One of these stands on each side of a tilting robot head, 2,000 a year in all. Both sides should use the same part.

- Datum: the head's centre plane, distances outward along the tilt axis.
- Bearing in the fixed yoke: 8 mm bore, from 36.1 to 41.1.
- Head bracket: plate from 56 to 59 with a 12.4 mm hole; three M3 threads, evenly spaced on a 23 mm circle behind it.
- On one side a gear with a 12 mm bore lies from 48 to 56 and must run true.
- On the other side a magnetic angle sensor has its face at 31.6, in an 11 mm recess. Its magnet, 5 x 2 mm, should turn with the head, 1 to 2 mm from that face.
- The head is held in place first; the axles follow by hand from outside.
- Load: about 120 N across the axis.

Fitting from outside by hand suggests a stepped pin with a flange, each step smaller toward the centre.

The journal is 7.99 mm and slides into the bearing without a press. A shoulder meets the bearing's inner ring at 41.1; it is only 10.4 mm across there, to stay off the outer ring. The body behind it is 11.96 mm and centres the gear.

A flange, 30 mm across and 3 thick, takes three screws. The bracket's hole clears the body, so the lever runs from the bearing's middle to the flange: there the load bends the body with 120 × 20.4 = 2.4 N·m, or 15 MPa, so the sizes follow from the neighbours and not from strength.

The tip ends at 33.1 with a pocket 5.1 mm wide and 2 deep, which holds the magnet flush, 1.5 mm from the sensor. Ordinary steel would draw off its field. Stainless 303 is barely magnetic, turns well and needs no plating on the journal.

The model, in build123d:

```python
"""Stub axle. Z runs outward along the tilt axis; its zero is the flange's seat on the bracket, 59 from the head's centre plane."""

import math
from build123d import *

CLEAR = {2.9: 3.2, 3: 3.4, 3.5: 3.9, 4: 4.5, 4.2: 4.5, 5: 5.5, 6: 6.6, 8: 8.4}
YOKE_X, YOKE = 40, 3
GEAR_X = 48
GEAR_W = 8
STUB_PCD = 23
STUB_PLAY, TILT_MAGNET = 0.01, (5, 2)  # the stubs slide into their bearings by hand
CUT = Mode.SUBTRACT
XY = Plane.XY
XZ = Plane.XZ
ORIGIN = [(0, 0)]


def sin(degrees):
    return math.sin(math.radians(degrees))


def cos(degrees):
    return math.cos(math.radians(degrees))


def tan(degrees):
    return math.tan(math.radians(degrees))


def polar(r, angles, centre=(0, 0)):
    return [(centre[0] + r * cos(a), centre[1] + r * sin(a)) for a in angles]


def rods(d, start, end, at=ORIGIN, plane=XY, draft=0.0):
    """Round bodies square to a plane, d across at start, which grow by their draft toward end."""
    length, way = abs(end - start), plane.z_dir * math.copysign(1, end - start)
    feet = [Plane(plane.from_local_coords((x, y, start)), x_dir=plane.x_dir, z_dir=way) for x, y in at]
    return [Solid.make_cone(d / 2, d / 2 + length * tan(draft), length, f) if draft else Solid.make_cylinder(d / 2, length, f) for f in feet]


def bore(*sizes, **how):
    add(rods(*sizes, **how), mode=CUT)


def turned(profile):
    """A body turned about Z from its half section (radius, height)."""
    with BuildSketch(XZ) as half:
        Polygon(*profile, align=None)
    revolve(half.sketch, Axis.Z)


TILT_BEARING = (8, 16, 5, 18, 1.1)  # F688: bore, outside, width, flange and its thickness
STUB_BOLTS, STUB_D = polar(STUB_PCD / 2, (60, 180, 300)), 12
BRACKET_X = GEAR_X + GEAR_W
STUB_X = BRACKET_X + YOKE
STUB_SHOULDER = YOKE_X + TILT_BEARING[4] - STUB_X
STUB_JOURNAL, STUB_TIP = (TILT_BEARING[0] - STUB_PLAY) / 2, STUB_SHOULDER - TILT_BEARING[2] - 3
STUB_STEM = [(3.5, STUB_TIP), (STUB_JOURNAL, STUB_TIP + 1), (STUB_JOURNAL, STUB_SHOULDER), (5.2, STUB_SHOULDER), (5.2, STUB_SHOULDER + 1), (STUB_D / 2 - 0.5, STUB_SHOULDER + 1),
             (STUB_D / 2 - 0.02, STUB_SHOULDER + 1.5), (STUB_D / 2 - 0.02, 0), (15, 0)]
STUB_HEAD, STUB_POCKET = [(15, 2.6), (14.6, 3)], (TILT_MAGNET[0] + 0.1, TILT_MAGNET[1])

with BuildPart() as part:
    turned([(0, STUB_TIP), *STUB_STEM, *STUB_HEAD, (0, STUB_HEAD[-1][1])])
    bore(STUB_POCKET[0], STUB_TIP, STUB_TIP + STUB_POCKET[1])
    bore(CLEAR[3], 0, 3, STUB_BOLTS)

result = part.part
```
